Two of these join the hoses to a liquid cold plate, so 40,000 are needed a year. Each turns the coolant, 0.75 l/min, through a right angle and must swivel by hand and stay where it is put. It enters a 9.6 mm bore that runs 9.2 mm in from the port's mouth and opens into a bay. There a steel clip 0.76 mm thick, with a slot 7.5 mm wide, lies against the bay's wall and keeps it from blowing out. Two O-rings of 7 x 1.5 mm seal it. The hose is pushed on without a clamp, has 6.35 mm bore and 9.5 mm outside, and may be pulled with 30 N. It has to pass a 5 mm screw whose axis stands 14.5 mm out from the mouth. The coolant is water with glycol at up to 60 °C and 5 bar, with 15 bar at proof.

I mould it in PPS with 40% glass, parted in the plane of its two bores, with a core pin in each. A sleeve forms the end barb, so no parting line crosses the seal with the hose. For the same reason the O-ring grooves are turned afterwards.

The spigot is 9.4 mm across and the grooves 7.2, which in the 9.6 mm bore leaves 1.2 mm for a 1.5 mm cord: 20% squeeze, enough friction to hold the angle. A third groove, 0.9 mm wide, takes the clip.

The hose's axis stands 6.8 mm out from the mouth, so a 9.5 mm hose clears the screw by 0.45 mm, or by 0.1 once pressure has pushed the elbow out against its clip. Two barbs of 7.7 mm stretch the hose by 1.35 mm, and a disc behind them stops it. A pull of 30 N, 8.6 mm from the first groove, gives about 8 MPa there. The bores narrow inward for draft, the barb's to 3.8 mm, where the coolant runs at 1.1 m/s.

The model, in OpenSCAD:

```openscad
/*
Elbow. The grooves are turned and the end barb is formed in a sleeve, so that no parting line crosses a seal.

The origin is the crossing of the bores, 6.8 mm out from the port's mouth. ELBOW_X (the crossing), NOSE_FACE (the mouth)
and ROOM_FACE (the bay's wall) are measured from the middle of the cold plate.
*/

$fn = 96;

WALL = 3;
DRAFT = 1;
FINE_DRAFT = 0.6;
HUMP_W = 44;
PORT_Z = 14.5;
NOSE_FACE = 28;
ROOM_W = HUMP_W - 2 * WALL;
ROOM_FACE = ROOM_W / 2 - PORT_Z * tan(DRAFT);
ELBOW_X = 34.8;
TUBE_D = 7.4;
NECK_D = 6.6;
BORE_D = 4.3;
SPIGOT_BORE = 4.7;
SHOULDER_D = 13.6;
SHOULDER_T = 2.2;
SHOULDER_AT = ELBOW_X - NOSE_FACE - 0.1;
KEEL_R = 5.7;
KEEL_T = 1.4;
DISC_D = 12.6;
DISC_T = 1.2;
DISC_AT = 8.5;
// 1/4 in push-on barb for hose of 6.35 bore; 9.5 outside passes the screws level, thicker hose leaves upward
BARB_D = 7.7;
BARB_ROOT = 6.4;
BARB_L = 5;
BARB_END = 24;
SPIGOT_D = 9.4;
SEAT_D = 7.2;
RING_W = 2;
RING_AT = [9.6, 13];
FORK_GROOVE = 0.9;
END_PLAY = 0.2;
FORK_AT = ELBOW_X - ROOM_FACE + END_PLAY;
SPIGOT_END = FORK_AT + FORK_GROOVE + 1.6;
SPIGOT_GROOVES = concat([for (at = RING_AT) [at - RING_W / 2, RING_W]], [[FORK_AT, FORK_GROOVE]]);
EPS = 0.01;

function arc(centre, r, from, to, steps = $fn / 4) =
    [for (i = [0 : steps]) let (a = from + (to - from) * i / steps) centre + r * [cos(a), sin(a)]];

// Two drafted bores: the spigot's ends round, just past the crossing, and the barb's runs into it.
module elbow_bores() {
    slope = tan(FINE_DRAFT);
    tip = SPIGOT_BORE / 2 - (SPIGOT_END + BORE_D / 2) * slope;
    round_r = BORE_D / 3;

    // spigot
    rotate([0, -90, 0])
        rotate_extrude()
            polygon(concat(
                [[0, -BORE_D / 2]],
                arc([tip + round_r * slope - round_r / cos(FINE_DRAFT), round_r - BORE_D / 2], round_r, -90, -FINE_DRAFT),
                [[SPIGOT_BORE / 2 + EPS * slope, SPIGOT_END + EPS], [0, SPIGOT_END + EPS]]
            ));

    // barb
    rotate([-90, 0, 0])
        cylinder(h = BARB_END + EPS, r1 = BORE_D / 2 - BARB_END * slope, r2 = BORE_D / 2 + EPS * slope);
}

// As moulded: the spigot points along -x, the barb along +y.
module elbow_blank() {
    tube = TUBE_D / 2;
    neck = NECK_D / 2;
    shoulder = SHOULDER_D / 2;
    spigot = SPIGOT_D / 2;
    disc = DISC_D / 2;
    root = BARB_ROOT / 2;
    barb = BARB_D / 2;
    back = SHOULDER_AT - SHOULDER_T;
    lean = 0.1;  // flat faces lean, for draft

    module run()
        rotate([0, -90, 0])
            rotate_extrude()
                polygon(concat(
                    [[0, -tube]],
                    arc([0.2, -0.2], tube - 0.2, -90, 0),
                    [
                        [tube, back - 1], [tube + 0.5, back - 1 + lean],
                        [tube + 0.5, back - lean], [shoulder, back],
                        [shoulder, SHOULDER_AT - lean], [spigot, SHOULDER_AT],
                        [spigot, SPIGOT_END - 0.4], [spigot - 0.4, SPIGOT_END], [0, SPIGOT_END]
                    ]
                ));

    module rise()
        rotate([-90, 0, 0])
            rotate_extrude()
                polygon([
                    [0, 0], [neck, 0],
                    [neck, DISC_AT - lean], [disc, DISC_AT],
                    [disc, DISC_AT + DISC_T - lean], [root, DISC_AT + DISC_T],
                    [root, BARB_END - 2 * BARB_L - lean], [barb, BARB_END - 2 * BARB_L],
                    [root, BARB_END - BARB_L - lean], [barb, BARB_END - BARB_L],
                    [root - lean, BARB_END], [0, BARB_END]
                ]);

    module keel()
        linear_extrude(KEEL_T, center = true)
            polygon(concat(
                [[-back - 0.5, -KEEL_R]],
                arc([0, 0], KEEL_R, -90, 0),
                [[KEEL_R, DISC_AT + 0.5], [0, DISC_AT + 0.5], [0, 0], [-back - 0.5, 0]]
            ));

    difference() {
        union() {
            run();
            rise();
            keel();
        }
        elbow_bores();
    }
}

module groove(at, width)
    rotate([0, -90, 0])
        rotate_extrude()
            translate([SEAT_D / 2, at])
                square([SPIGOT_D - SEAT_D / 2, width]);

difference() {
    elbow_blank();
    for (g = SPIGOT_GROOVES)
        groove(g[0], g[1]);
}
```
